- Where it sits: on top of a servo motor's encoder cover, round the encoder lead.
- Datum: the cover's top face, z = 0, and the lead's axis, which stands upright on it.
- It must hold the lead against a 50 N pull and against twist, and press a seal onto the cover (IP55).
- Lead: 6 mm across.
- Crimped on it: a hexagonal metal ring, 8 mm across flats and 3 mm long.
- Seal under the ring: rubber bush, 9.2 mm outside and 4.6 mm long when free, to be shortened by about an eighth.
- Cover: two M2 threads, 4.8 mm deep, 9.4 mm to each side of the lead, across the motor.
- Room: the power outlet begins 7 mm from the lead's axis, toward the shaft. Height up to 20 mm.
- 20,000 a year.

One small moulding in glass-filled PBT can do both jobs, with its recesses stacked on one axis and formed from below.

A round recess, 9.6 mm wide and 4 mm deep, shortens the bush from 4.6 mm by 13 %. Above it a hexagonal pocket of 8.1 mm stops the ring from turning. The pocket ends in a ledge round a 6.6 mm hole. A 50 N pull presses the ring on about 21 mm² of ledge, some 2.4 MPa, and 2.5 mm of plastic stands above it.

The foot is 25 mm long across the motor but only 12.4 mm wide along it, so it stays clear of the power outlet. The screws seat 6 mm up in open pockets at both ends, and M2 x 10 screws reach 4 mm into the cover. Four small cores from below thin the thick ends. The top edge is rounded by 1 mm.

The part in build123d (millimetres):

```python
"""Cable clamp."""

import math
from build123d import *

MOULD_DRAFT = 1
CLEARANCE = {2: 2.4, 3: 3.4, 4: 4.5}
CLAMP_W = 12.4
CLAMP_D = 25
CLAMP_H = 9.5
CLAMP_ROUND = 1
CLAMP_SCREW_Y = 9.4
CLAMP_SEAT = 6
CLAMP_POCKET_R = 2.6
SIGNAL_HOLE_D = 6.6
BUSH_RECESS = (9.6, 4)
SIGNAL_RING = (8, 5.4, 3)  # across flats, bore and length, as crimped a tenth into the jacket
UP = (Align.CENTER, Align.CENTER, Align.MIN)


def lean(height, angle):
    return abs(height) * math.tan(math.radians(angle))


def drafted(outline, start, end, angle):
    """The outline drawn from z = start to z = end; its walls lean in by the angle, or out if that is negative."""
    way, prisms = math.copysign(1, end - start), []
    for face in outline.faces():
        with BuildPart() as prism:
            extrude(Pos(0, 0, start) * face, amount=abs(end - start), dir=(0, 0, way))
            draft([f for f in prism.faces() if abs(f.normal_at().Z) < 0.01], Plane((0, 0, start), z_dir=(0, 0, way)), angle)
        prisms.append(prism.solid())
    return prisms


def hexagon(across):
    with BuildSketch() as sketch:
        RegularPolygon(across / 2, 6, major_radius=False, rotation=90)
    return sketch.face()


d, deep = BUSH_RECESS
ledge = deep + SIGNAL_RING[2]
with BuildPart() as clamp:
    with BuildSketch() as plan:
        Circle(CLAMP_D / 2)
        Rectangle(CLAMP_W, CLAMP_D, mode=Mode.INTERSECT)
        fillet([v for v in plan.vertices() if abs(v.X) > 1], 1.5)
    extrude(amount=CLAMP_H, taper=MOULD_DRAFT)
    Cone(d / 2, d / 2 - lean(deep, MOULD_DRAFT), deep, align=UP, mode=Mode.SUBTRACT)
    add(drafted(hexagon(SIGNAL_RING[0] + 0.1), ledge, deep, -MOULD_DRAFT / 2), mode=Mode.SUBTRACT)  # holds the signal ring against pull and twist
    with Locations((0, 0, ledge)):
        Cone(SIGNAL_HOLE_D / 2, SIGNAL_HOLE_D / 2 + lean(CLAMP_H - ledge, MOULD_DRAFT), CLAMP_H - ledge, align=UP, mode=Mode.SUBTRACT)
    fillet(clamp.faces().sort_by(Axis.Z)[-1].edges(), CLAMP_ROUND)
    with BuildSketch(mode=Mode.PRIVATE) as pockets:
        with GridLocations(0, 2 * CLAMP_SCREW_Y + 5, 1, 2):
            SlotCenterToCenter(5, 2 * CLAMP_POCKET_R, rotation=90)
    add(drafted(pockets.sketch, CLAMP_SEAT, CLAMP_H, -MOULD_DRAFT), mode=Mode.SUBTRACT)
    with GridLocations(0, 2 * CLAMP_SCREW_Y, 1, 2):
        Cone(CLEARANCE[2] / 2, CLEARANCE[2] / 2 - 0.1, CLAMP_SEAT, align=UP, mode=Mode.SUBTRACT)
    with GridLocations(7, 12.6, 2, 2):  # cored out from below
        Cone(1.3, 1.1, CLAMP_SEAT - 1.2, align=UP, mode=Mode.SUBTRACT)

result = clamp.part
```
